The bed carries a dispenser's moving table and its belt drive; 500 a year. u runs forward from the motor's axis, v right, w up from the rail seats.

- Two rails, 12 wide and 406 long, at v = ±28, middle u = 216, M3 at 25 pitch; one must be located sideways.
- Motor below: 38.1 pilot, M4 on a 47.14 square.
- Idler axle at u = 417, clearance 13 wide, clamp screws M4 at 385 and 399, and a 12 × 20 post at 439, all shifting ±3. Jack lug: M4 at u = 454, v = ±8.
- Buffers: M5 at u = −8 and 440, v = 27.5. Sensor: M3 at u = 425 and 443, v = −24.5; 12 mm lead way at 434, −27.5.
- Supports at w = −8: M4 at v = ±39, u = 76, 96, 436 and 456; dowels at v = 39, u = 86 and 446.
- Decks, 1.5 thick, enter both edges at w = −6.5.
- End plates at u = −30 and 466: M4 at v = ±46, w = 4.
- Saddle clearance: stay inside v = ±52 and below w = 9.
- Guide blocks run on the rails, 27 wide, so they reach v = ±41.5; their undersides are at w = 3.
- Load: 115 N.

A long, straight piece with the same edges throughout suits an extrusion in 6063-T6, here 100 mm wide and 496 mm long. The rail seats carry 1 mm of stock and are milled to height. One seat ends in a shoulder at v = 34, which locates its rail. The other is 1 mm wider, so the second rail can align itself.

The web is 5 mm thick in the middle and 8 mm under the rails. Rims 8 mm wide rise to w = 8, under the saddle, and stiffen the bed. They also hold the end plates' screw channels, and the deck grooves lie in the edges below them. Between supports 360 mm apart, the bare section sags about 0.15 mm under 115 N; the bolted rails will reduce that.

The slots at the idler are 6 mm longer than they are wide, for the take-up. The post's window is 19 × 26 mm: 12 mm of post plus 6 mm of shift leaves 0.5 mm at each end.

The two 4 mm dowels stand in separate supports. With two round holes of 4.03 mm, their 360 mm spacing could be out by only about 0.02 mm, which ordinary machining will not hold, and some beds would not go on. So only the hole at u = 446 is round, and places the bed; the one at u = 86 is a slot along u, 4.03 mm wide and 5 mm long. It gives the dowel about 0.5 mm either way along the bed, and its width still sets the bed's direction.

The part in build123d (millimetres):

```python
"""Y bed."""

from dataclasses import dataclass
from build123d import *

UP = (0, 0, 1)
RIGHT = (1, 0, 0)
LEFT = (-1, 0, 0)
FRONT = (0, -1, 0)
BOTH = (-1, 1)
G18 = 9.728  # pipe thread G1/8, ISO 228
NOSE_D = 15  # cartridge nose S15 x 2.5
CORE = {3: 2.5, 4: 3.3, 5: 4.2, 6: 5, G18: 8.8, NOSE_D: 12.5}
CLEAR = {3: 3.4, 4: 4.5, 5: 5.5, 6: 6.6}
DOWEL_FREE = 4.03
DOWEL_SLOT = 5  # length of the slot for the second dowel
PORT_DEEP = 14  # tapped length of an extrusion's screw port
DECK_Z = 128.5
DECK_GROOVE = 1.9
DECK_IN = 3
CROSS_W = 40
CROSS_H = 20
CROSS_Y = (0, 360)
CROSS_SCREWS = (10, 30)
WEB_BACK, WEB_FRONT, PAD_TOP, PAD_IN = -8, -3, 1, 20
RAIL_Y = 28
RAIL_W = 12
RAIL_PITCH = 25
SEAT_Y = 27.5  # buffer blocks and lead ways stand on this line of the rail seats
BLOCK_L = 34.7
BLOCK_HOLES = (15, 20)
MOTOR_BOLTS = 47.14
MOTOR_PILOT = 38.1
AXLE_SLOT = 13
TAKE_UP = 6
TENSIONER_SCREWS = (-32, -18)
LUG_X = 27
LUG_SCREWS = 8
POST_X, POST_WINDOW, Y_LUG_X = (16, 28), (19, 26, 3), 37  # the Y tensioner's post, its window in the web, and its lug on the web's face
SWITCH_OUT, SWITCH_SCREWS, SWITCH_SCREW_Y, SWITCH_WAY = 18, 9, 24.5, 12  # the way passes a 3-pole XH plug, 11.3 across corners
BUFFER_L = 15
OVERRUN = 3
STOP_SCREW = 6


@dataclass(frozen=True)
class Drive:
    """One belt axis. All lengths run from the motor's axis."""
    name: str
    origin: tuple
    along: tuple
    out: tuple
    ends: tuple  # of the extrusion
    idler: float
    drawn: float  # the carriage's middle
    travel: tuple  # its nearest and farthest place
    half: float  # half the carriage's length
    blocks: float  # guide blocks, each side of its middle
    home: int  # 1: it homes at the idler, -1: at the motor
    lead: float  # hole for the home switch's lead
    anchor: float = 0  # the belt's anchor, off the carriage's middle

    @property
    def frame(self):
        return Location(Plane(self.origin, self.along, self.out))

    @property
    def reach(self):  # the blocks' ends at both ends of the travel
        return self.travel[0] - self.blocks - BLOCK_L / 2, self.travel[1] + self.blocks + BLOCK_L / 2

    @property
    def rail_length(self):
        return round(self.reach[1] - self.reach[0] + 2 * OVERRUN + 1)

    @property
    def rail_middle(self):
        return sum(self.travel) / 2

    @property
    def rail_holes(self):
        count = (self.rail_length - 10) // RAIL_PITCH + 1
        return [self.rail_middle + (k - (count - 1) / 2) * RAIL_PITCH for k in range(count)]

    @property
    def stops(self):  # the buffer blocks; each one's x points away from the carriage
        return [Pos(end + s * (self.half + OVERRUN + BUFFER_L), self.home * SEAT_Y, 0) * Rot(0, 0, 90 - 90 * s) for end, s in zip(self.travel, BOTH)]

    @property
    def way(self):
        return self.lead, -self.home * SEAT_Y, 0

    def over_anchor(self, holes, z):
        return [(self.anchor + x, y, z) for x, y in holes]

    @property
    def switch(self):
        return self.travel[self.home > 0] + self.home * (self.half + SWITCH_OUT)

    @property
    def block_holes(self):
        return [(a * self.blocks + b * BLOCK_HOLES[0] / 2, c * RAIL_Y + d * BLOCK_HOLES[1] / 2) for a in BOTH for b in BOTH for c in BOTH for d in BOTH]


Y = Drive("Y", (0, 466, 135), FRONT, UP, (-30, 466), 417, 366, (66, 366), 50, 32, 1, 434)
BED_HALF, BED_TOP, BED_WALL, BED_PORT, BED_SCREW_Y = 50, 8, 8, (46, 4), 39


def facing(point, way):
    return Location(Plane(point, z_dir=way))


def patch(x0, x1, y0, y1, radius=0, mode=Mode.ADD):
    """A rectangle between limits, in the open sketch."""
    with Locations(((x0 + x1) / 2, (y0 + y1) / 2)):
        if radius:
            RectangleRounded(abs(x1 - x0), abs(y1 - y0), radius, mode=mode)
        else:
            Rectangle(abs(x1 - x0), abs(y1 - y0), mode=mode)


def block(x0, x1, y0, y1, z0, z1, mode=Mode.ADD):
    with Locations(((x0 + x1) / 2, (y0 + y1) / 2, (z0 + z1) / 2)):
        Box(abs(x1 - x0), abs(y1 - y0), abs(z1 - z0), mode=mode)


def rod(d, z0, z1, mode=Mode.ADD):
    with Locations((0, 0, (z0 + z1) / 2)):
        Cylinder(d / 2, abs(z1 - z0), mode=mode)


def outline(*corners):
    """A sketch through corners (x, y) or (x, y, radius)."""
    with BuildSketch() as sketch:
        Polygon(*[corner[:2] for corner in corners], align=None)
        for x, y, radius in [corner for corner in corners if len(corner) == 3]:
            fillet(sketch.vertices().sort_by_distance((x, y, 0))[0], radius)
    return sketch.sketch


def mirrored(*corners):
    """The same, from its right half."""
    return outline(*corners, *[(-corner[0], *corner[1:]) for corner in reversed(corners)])


def screw_port(at, slit, size=4, boss=0):
    """An extruded screw channel at the tap's core size, open over 60 degrees."""
    with Locations(Location(at, slit)):
        if boss:
            Circle(boss)
        Circle(CORE[size] / 2, mode=Mode.SUBTRACT)
        Rectangle(max(boss, size) + 0.5, CORE[size] / 2, align=(Align.MIN, Align.CENTER), mode=Mode.SUBTRACT)


def drilled(points, way, d, deep):
    """Holes that open toward way."""
    with Locations(*[facing(point, way) for point in points]):
        rod(d, -deep, 0, Mode.SUBTRACT)


def window(middle, along, way, length, width, radius, deep):
    """A milled opening with round corners, or a slot."""
    with BuildSketch(Plane(middle, along, way)) as sketch:
        if 2 * radius < width:
            RectangleRounded(length, width, radius)
        else:
            SlotOverall(length, width)
    extrude(sketch.sketch, deep, -Vector(way), mode=Mode.SUBTRACT)


def port_mouths(ports, end):
    return [(end, y, z) for y, z in ports]


def tapped_ports(ports, ends, size=4):
    """Threads in both ends of a profile that lies along x."""
    for end, way in zip(ends, (LEFT, RIGHT)):
        drilled(port_mouths(ports, end), way, size, PORT_DEEP)


BED_SCREWS = [(s * BED_SCREW_Y, y, 0) for s in BOTH for y in CROSS_SCREWS]
BED_DOWEL = (BED_SCREW_Y, CROSS_W / 2, CROSS_H)
MOTOR_SCREWS = [(a * MOTOR_BOLTS / 2, b * MOTOR_BOLTS / 2) for a in BOTH for b in BOTH]
SEATS = [(PAD_IN, RAIL_Y + RAIL_W / 2), (-RAIL_Y - RAIL_W / 2 - 1, -PAD_IN)]  # the first rail lies against its shoulder, the second floats


def web(half):
    """The web that carries the rails, with stock on both seats."""
    add(mirrored((half, WEB_BACK), (half, PAD_TOP), (PAD_IN, PAD_TOP), (PAD_IN, WEB_FRONT)))


def web_slots(drive):
    """Middle and width of the slots in which the tensioner slides."""
    return [(drive.idler, AXLE_SLOT)] + [(drive.idler + x, CLEAR[4]) for x in TENSIONER_SCREWS]


def lug_x(drive):
    return drive.idler + (Y_LUG_X if drive is Y else LUG_X)


def stop_screws(drive, z):
    return [(place * Pos(STOP_SCREW, 0, z)).position for place in drive.stops]


def drive_features(drive):
    """Rail seats, and the holes for rails, motor, tensioner, buffers and home switch."""
    for y0, y1 in SEATS:
        block(*drive.ends, y0, y1, 0, PAD_TOP, Mode.SUBTRACT)
    switch = [(drive.switch + s * SWITCH_SCREWS, -drive.home * SWITCH_SCREW_Y, 0) for s in BOTH]
    drilled([(x, s * RAIL_Y, 0) for x in drive.rail_holes for s in BOTH] + switch, UP, 3, -WEB_BACK)
    drilled([(x, y, 0) for x, y in MOTOR_SCREWS], UP, 4, -WEB_BACK)
    drilled(stop_screws(drive, 0), UP, 5, -WEB_BACK)
    drilled([(0, 0, 0)], UP, MOTOR_PILOT + 0.1, -WEB_BACK)
    drilled([drive.way], UP, SWITCH_WAY, -WEB_BACK)
    drilled([(lug_x(drive), s * LUG_SCREWS, 0) for s in BOTH], UP, CLEAR[4], -WEB_BACK)
    for x, width in web_slots(drive):
        window((x, 0, 0), RIGHT, UP, width + TAKE_UP, width, width / 2, -WEB_BACK)


BED_PORTS = [(s * BED_PORT[0], BED_PORT[1]) for s in BOTH]


def bed_section():
    groove = DECK_Z - Y.origin[2]
    with BuildSketch(Plane.YZ.offset(Y.ends[0])) as section:
        web(BED_HALF)
        for s in BOTH:
            patch(s * (BED_HALF - BED_WALL), s * BED_HALF, 0, BED_TOP)
            patch(s * (BED_HALF - DECK_IN), s * BED_HALF, groove, groove + DECK_GROOVE, mode=Mode.SUBTRACT)
            screw_port((s * BED_PORT[0], BED_PORT[1]), 90 + s * 90)
    return section.sketch


with BuildPart() as bed:
    extrude(bed_section(), Y.ends[1] - Y.ends[0], RIGHT)
    drive_features(Y)
    tapped_ports(BED_PORTS, Y.ends)
    drilled([(Y.origin[1] - front - y, x, PAD_TOP) for front in CROSS_Y for x, y, z in BED_SCREWS], UP, 4, PAD_TOP - WEB_BACK)
    round_dowel, slot_dowel = [(Y.origin[1] - front - BED_DOWEL[1], BED_DOWEL[0], PAD_TOP) for front in CROSS_Y]
    drilled([round_dowel], UP, DOWEL_FREE, PAD_TOP - WEB_BACK)
    window(slot_dowel, RIGHT, UP, DOWEL_SLOT, DOWEL_FREE, DOWEL_FREE / 2, PAD_TOP - WEB_BACK)  # takes up the error in the supports' spacing
    window((Y.idler + sum(POST_X) / 2, 0, 0), RIGHT, UP, *POST_WINDOW, -WEB_BACK)

result = bed.part
```
